This is the platform of a two-wheeled caddy for a pool robot. With the wheels it stands the caddy on the ground, and it carries the robot when the caddy is tipped back.

Measured from the ground under the robot's centre, X forward:
- Robot: 10 kg, with a flat underside 222 x 316 mm. Its brushes, on axes at X ±160, hang 18 mm below that underside and must touch nothing.
- Robot underside: 104 mm up.
- Caddy housing: its flat floor is 34 mm up, from X -370 to -165, about 340 mm wide. This part joins it from below.
- Wheels: 178 mm across, axle at X -312, inner faces 178 mm from the centre.
- Post: rises from the middle of the housing and leans forward. Its face is at X -204, 140 mm up, right at the rear brush.
- Worst load: as the front leaves the ground, all 98 N hang from the housing.
- Outdoors, wet, 5 to 40 °C.
- Yearly need: 20,000.

Tipping sets the shape. The robot's 98 N act 253 mm ahead of the front screws to the housing, which makes 24.8 N m. So a ribbed tongue reaches back under the housing, with four screw bosses in two rows 90 mm apart, and its widened tail bears up against the housing's flanks. With 27 mm of depth and ribs 2 mm thick, the stress is about 7 MPa, low for PP.

The base is one PP moulding with 3 mm walls, open below. Four pads rise to 104 mm and carry the robot, so the brushes hang over 9 mm clear of the deck.

On flat pads nothing stops the robot sliding back when the caddy is tipped. With a friction of about 0.3 it stays put only to some 17° of tilt; at 35° about 32 N press its rear brush on the post. So both rear pads reach back to X -112 and carry a lip 3 mm thick and 32 mm wide, with its face at X -108 and its top 110 mm up. The lips catch the robot's rear edge and hold it 3 mm further forward, with the brush clear of the post and 5 mm clear of the lips. The robot is set down just ahead of them; the designer of the assembly is asked to stand it there, with its centre at X 3.

Forward it splits into two arms with a 122 mm slot between them. Only their toes, from X 153 to 195, touch the ground; the rest of the rim is cut higher, and the tongue clears the ground by 7 mm. The top has sunk treads with raised pips.

The part in CadQuery (millimetres):

```python
"""Caddy base."""

import math
import cadquery as cq

DRAFT, SLIGHT, TAPER = 1.0, 0.5, 0.7            # degrees: walls; ribs and seats; bosses and bores
WALL = 3.0
LIFT = 91                                       # the tracks above the floor, on the caddy
PILOT = 4.0
BOSS = 10
LID_Z = 13
HOUSING_FLOOR = 34
FLOOR_SCREWS = [(x, y) for x in (-340, -250) for y in (-88, 88)]
BASE_REAR, BASE_FRONT, BASE_TOP, BASE_Y, SLOT_Y = -163, 195, 72, 216, 61
TONGUE_Y, TAIL_Y, TAIL_X, TAIL_W, TAIL_Z, KEEL_Z = 110, 173, -354, 32, 16, 7
PADS = [(x, y) for x in (-78, 78) for y in (-116, 116)]
PAD_REAR, LIP_X, LIP_TOP = -112, -108, 110      # lips on the rear pads keep the robot's brush off the post
FLOOR = cq.Plane.XY()
SIDE = cq.Plane.XZ()                            # x, z, and outward on the near side


def tan(degrees):
    return math.tan(math.radians(degrees))


def both(half):
    """A whole outline from its right half."""
    return [*half, *((-p[0], *p[1:]) for p in reversed(half) if p[0])]


def oblong(u0, u1, v0, v1, radius=0):
    return [(u0, v0, radius), (u1, v0, radius), (u1, v1, radius), (u0, v1, radius)]


def centred(length, width, radius=0, u=0, v=0):
    return oblong(u - length / 2, u + length / 2, v - width / 2, v + width / 2, radius)


def outline(corners, plane, height, grow=0.0):
    """A closed wire through corners (u, v, radius) at a height over the plane, grown outward on all sides."""
    spots = [cq.Vector(c[0], c[1]) for c in corners]
    hand = math.copysign(1, sum(a.cross(b).z for a, b in zip(spots, spots[1:] + spots[:1])))
    runs = []
    for k, spot in enumerate(spots):
        come, go = (spot - spots[k - 1]).normalized(), (spots[(k + 1) % len(spots)] - spot).normalized()
        turn = math.atan2(come.cross(go).z, come.dot(go))
        left = cq.Vector(-come.y - go.y, come.x + go.x).normalized()
        spot = spot - left * (hand * grow / math.cos(turn / 2))
        if len(corners[k]) > 2 and corners[k][2]:
            radius = max(corners[k][2] + grow * hand * math.copysign(1, turn), 0.4)
            back = radius * abs(math.tan(turn / 2))
            runs.append([spot - come * back, spot + left * math.copysign(radius / math.cos(turn / 2) - radius, turn), spot + go * back])
        else:
            runs.append([spot])
    path = cq.Workplane(plane).workplane(offset=height).moveTo(runs[0][0].x, runs[0][0].y)
    for k, run in enumerate(runs):
        if k:
            path = path.lineTo(run[0].x, run[0].y)
        if len(run) > 1:
            path = path.threePointArc(run[1], run[2])
    return path.close()


def slab(corners, plane, start, end):
    """The outline extruded between two heights over its plane."""
    return outline(corners, plane, start).extrude(end - start)


def loft(outlines, ruled=False):
    return cq.Workplane(obj=cq.Solid.makeLoft([o.val() for o in outlines], ruled))


def prism(corners, plane, start, end, draft=DRAFT, grow=0.0):
    """The outline extruded with draft: it narrows toward its end."""
    return loft([outline(corners, plane, start, grow),
                 outline(corners, plane, end, grow - abs(end - start) * tan(draft))], ruled=True)


def pegs(spots, plane, start, end, d, draft=TAPER):
    """Round bosses, or holes, of diameter d at their start, narrowing toward their end."""
    length = abs(end - start)
    cone = cq.Solid.makeCone(d / 2, d / 2 - length * tan(draft), length,
                             cq.Vector(0, 0, 0), cq.Vector(0, 0, -1 if end < start else 1))
    return cq.Workplane(plane).workplane(offset=start).pushPoints(spots).eachpoint(lambda loc: cone.moved(loc), True)


DECK = cq.Plane(origin=(0, 0, 0), xDir=(1, 0, tan(2)), normal=(-tan(2), 0, 1))    # the base rises toward its feet


def base_form(inset):
    def plan(front, rear, side):
        arm = [(rear, BASE_Y - 11 - side, 12), (front - 17, BASE_Y - side, 8), (front, BASE_Y - 13 - side, 6),
               (front, SLOT_Y + 16 + side, 6), (front - 17, SLOT_Y + side, 8), (-95 - side, SLOT_Y + side, 30)]
        return [*arm, *((x, -y, r) for x, y, r in reversed(arm))]
    rows = [(FLOOR, -inset, BASE_FRONT, BASE_REAR - 6, 0), (DECK, BASE_TOP - 20, BASE_FRONT - 17, BASE_REAR + 3, 2),
            (DECK, BASE_TOP - 7 - inset / 2, BASE_FRONT - 27, BASE_REAR + 6, 7), (DECK, BASE_TOP - inset, BASE_FRONT - 50, BASE_REAR + 14, 20)]
    # a straight skirt, and a round shoulder
    skirt, shoulder = (loft([outline(plan(*row[2:]), row[0], row[1], -inset) for row in stretch])
                       for stretch in (rows[:2], rows[1:]))
    form = skirt.union(shoulder)
    for way in (-1, 1):                         # sunk treads
        form = form.cut(prism(oblong(-50, 54, way * 90, way * 178, 8), DECK, BASE_TOP + 1, BASE_TOP - 4 - inset, 25, inset))
    for x, y in PADS:
        form = form.union(prism(oblong(PAD_REAR if x < 0 else x - 24, x + 24, y - 20, y + 20, 6), FLOOR, LIFT + LID_Z - inset, 58, -14, -inset))
    return form


def base_tongue(inset):
    """It reaches under the housing and carries the robot while the caddy is tilted; its tail bears under the housing's flanks"""
    plan = both([(TAIL_Y, TAIL_X, 10), (TAIL_Y, TAIL_X + TAIL_W, 10), (TONGUE_Y, TAIL_X + TAIL_W, 6), (TONGUE_Y, BASE_REAR + 16, 10)])
    return prism([(x, y, r) for y, x, r in plan], FLOOR, HOUSING_FLOOR - inset, KEEL_Z - 1 - inset, -2, -inset)


SKIRT = [(-210, -30), (-200, 32), (138, 43, 14), (153, 0), (153, -30)]
KEEL = [(-400, -30), (-400, TAIL_Z), (TAIL_X + TAIL_W + 4, TAIL_Z), (-290, KEEL_Z), (-145, KEEL_Z), (-104, 34), (-70, 34), (-66, -30)]


def under_base():
    """All that lies under the base's rim."""
    skirt = slab(SKIRT, SIDE, -260, 260).cut(
        prism(oblong(-420, -103, -TONGUE_Y - 4, TONGUE_Y + 4), FLOOR, 60, 0, 10, 10))
    return slab(KEEL, SIDE, -260, 260).union(skirt)


room = base_form(WALL).cut(
    slab([(BASE_FRONT - 11, -10), (BASE_FRONT - 12, 45), (220, 45), (220, -10)], SIDE, -230, 230))
for x in (-122, -2, 122):                       # ribs
    room = room.cut(prism(centred(1.8, 460, 0, x), FLOOR, 30, 110, -SLIGHT))
for y in (-184, 184):
    room = room.cut(prism(centred(460, 1.8, 0, 0, y), FLOOR, 0, 110, -SLIGHT))
room = (
    room.union(base_tongue(WALL))
    .cut(pegs(FLOOR_SCREWS, FLOOR, TAIL_Z, 40, BOSS, -TAPER))
    .cut(prism(centred(2, 2 * TONGUE_Y, 0, TAIL_X + TAIL_W - 1), FLOOR, KEEL_Z, 40, -SLIGHT))
)
for y, start, end in ((12, -400, -90), (37, -400, -90), (62, -400, -84), (FLOOR_SCREWS[1][1], -400, -2), (TONGUE_Y - 0.7, BASE_REAR - 6, -2)):
    for way in (-1, 1):
        room = room.cut(prism(oblong(start, end, way * y - 1, way * y + 1), FLOOR, KEEL_Z - 1, 110, -SLIGHT))

pocket = prism(oblong(BASE_FRONT - 8, BASE_FRONT + 5, -9, 9), FLOOR, WALL, 45, -DRAFT).val()
pockets = (
    cq.Workplane("XY")
    .pushPoints([(0, way * (SLOT_Y + 27.5 + 20.5 * k)) for way in (-1, 1) for k in range(6)])
    .eachpoint(lambda loc: pocket.moved(loc), True)
)

base = base_form(0).union(base_tongue(0)).cut(room).cut(under_base())
for _, y in PADS[:2]:                           # lips that catch the robot's rear edge
    base = base.union(prism(oblong(LIP_X - WALL, LIP_X, y - 16, y + 16), FLOOR, LIFT + LID_Z - 1, LIP_TOP))
base = (
    base.cut(pockets)                           # ribbed toes
    .union(pegs([(x, way * y) for way in (-1, 1) for x in (-18, 0, 18) for y in range(104, 160, 17)], DECK, BASE_TOP - 5, BASE_TOP - 2.5, 9, 35))
    .cut(pegs(FLOOR_SCREWS, FLOOR, HOUSING_FLOOR, 17.5, PILOT))
)

result = base
```
